- Covers three lock lamps in a keyboard's deck and names them for the user.
- Lies in a recess 23.4 × 20.4 mm, 0.5 mm deep, with corners of R1.2.
- Measured from the recess's centre, three round windows of 2.5 mm lie 5.5 mm toward the user, at 7.3 mm pitch. A green lamp shines up through each.
- Fingers and cleaning cloths rub over it for years; dust and damp should not get in through the windows.
- It goes on last, by hand, and must not lift at its edges.
- 50,000 a year.

Light has to pass and dirt has to stay out, so I leave the film whole over the windows instead of punching it. Clear polyester (PET) does both. The names are printed on its back, where cloths and fingers can't wear them off.

The film is 0.25 mm thick, half the recess's depth. Its face therefore lies 0.25 mm below the deck, and a passing finger doesn't catch an edge. At 23 × 20 mm it has 0.2 mm of play all round, enough to place it by hand. Corners of R1 follow the recess and are less apt to peel than sharp ones.

It is die cut from printed adhesive sheet. A plain outline with no holes needs only a simple steel-rule die.

CAD program (OpenSCAD, mm):

```openscad
// Indicator label.

$fn = 96;

LABEL_W = 23;
LABEL_D = 20;
LABEL_R = 1;
FILM_T = 0.25;

linear_extrude(FILM_T)
    offset(r = LABEL_R)
        square([LABEL_W - 2 * LABEL_R, LABEL_D - 2 * LABEL_R], center = true);
```
